- Carries a small gearmotor behind a worm, and holds the worm's rear bearing in place.
- Datum: the worm's axis and the floor of a 38 mm recess in the housing. The bearing, 22 outside with an inner ring of 12.5, lies flush with that floor.
- Motor: 25 across; boss 7 wide and 2.5 high; two M3 threads 5 deep at ±8.5; a 4 mm shaft that goes on into the worm.
- A cover with a tubular end, 32 inside, presses from behind. Its end lies 5 mm above the floor.
- The worm pushes back with up to 440 N; the motor reacts up to 0.7 N m.
- A 2 mm dowel stands in the floor, 15 mm straight below the axis.
- Sensor wires, in a 3.4 mm bush, pass at 11 to the left and 9.6 up, seen from the motor.
- Dry; 50 a year.

Motor and worm must share one axis, so the plate is a turned disc that centres itself in the recess: 37.9 across and 5 thick. It is 6061, left bare because it stays dry.

The bearing's outer ring pushes on the front face. A relief 17 wide and 0.5 deep keeps the plate off the inner ring, which turns. The 440 N goes through the disc to the cover's end, so no screw of the motor carries it.

A 7.1 mm bore centres the motor on its boss. The two M3 heads face the bearing, so they sink into seats 2.5 deep; proud heads would rub on it. That leaves 2.5 mm of metal under them.

The motor's reaction needs a positive stop. A 2.1 mm hole fits over the dowel, which takes 0.7 / 0.015 = 47 N. A 3.4 mm hole holds the wires' bush.

The part in CadQuery (millimetres):

```python
"""Motor plate. Its front face, on the recess's floor, is z = 0; z points to the motor and y up."""

import cadquery as cq

SIDES = (1, -1)
CLEAR = {2: 2.4, 3: 3.4, 4: 4.5, 5: 5.5, 6: 6.6, 8: 9, 12: 13}  # ISO 273, medium; M12 is of the fine series
lead = 0.5  # lead-in chamfer
spigot_play = 0.1
ring_relief_d = 17
motor_recess_d, motor_plate_t, motor_screw_off, motor_seat = 38, 5, 8.5, (6.2, 2)
motor_boss = (7, 2.5)
wire_way, wire_way_d, clock_pin, clock_pin_at = (11, 9.6), 3.4, (2, 8), (0, -15)


def on_worm_axis(points):
    """Points given as left and up from the worm's axis, seen from the motor, turned into this piece's x and y."""
    return [(-x, z) for x, z in points]


motor_screw_at = [(a * motor_screw_off, 0) for a in SIDES]

result = (
    cq.Workplane("XY")
    .circle((motor_recess_d - spigot_play) / 2)
    .extrude(motor_plate_t)
    .faces("<Z")
    .edges()
    .chamfer(lead)
    .faces(">Z")
    .workplane()
    .hole(motor_boss[0] + spigot_play)
    .pushPoints(on_worm_axis([wire_way]))
    .hole(wire_way_d)
    .pushPoints(on_worm_axis([clock_pin_at]))
    .hole(clock_pin[0] + 0.1)
    .faces("<Z")
    .workplane()
    .circle(ring_relief_d / 2)
    .cutBlind(-lead)
    .pushPoints(motor_screw_at)
    .cboreHole(CLEAR[3], motor_seat[0], motor_seat[1] + lead)
)
```
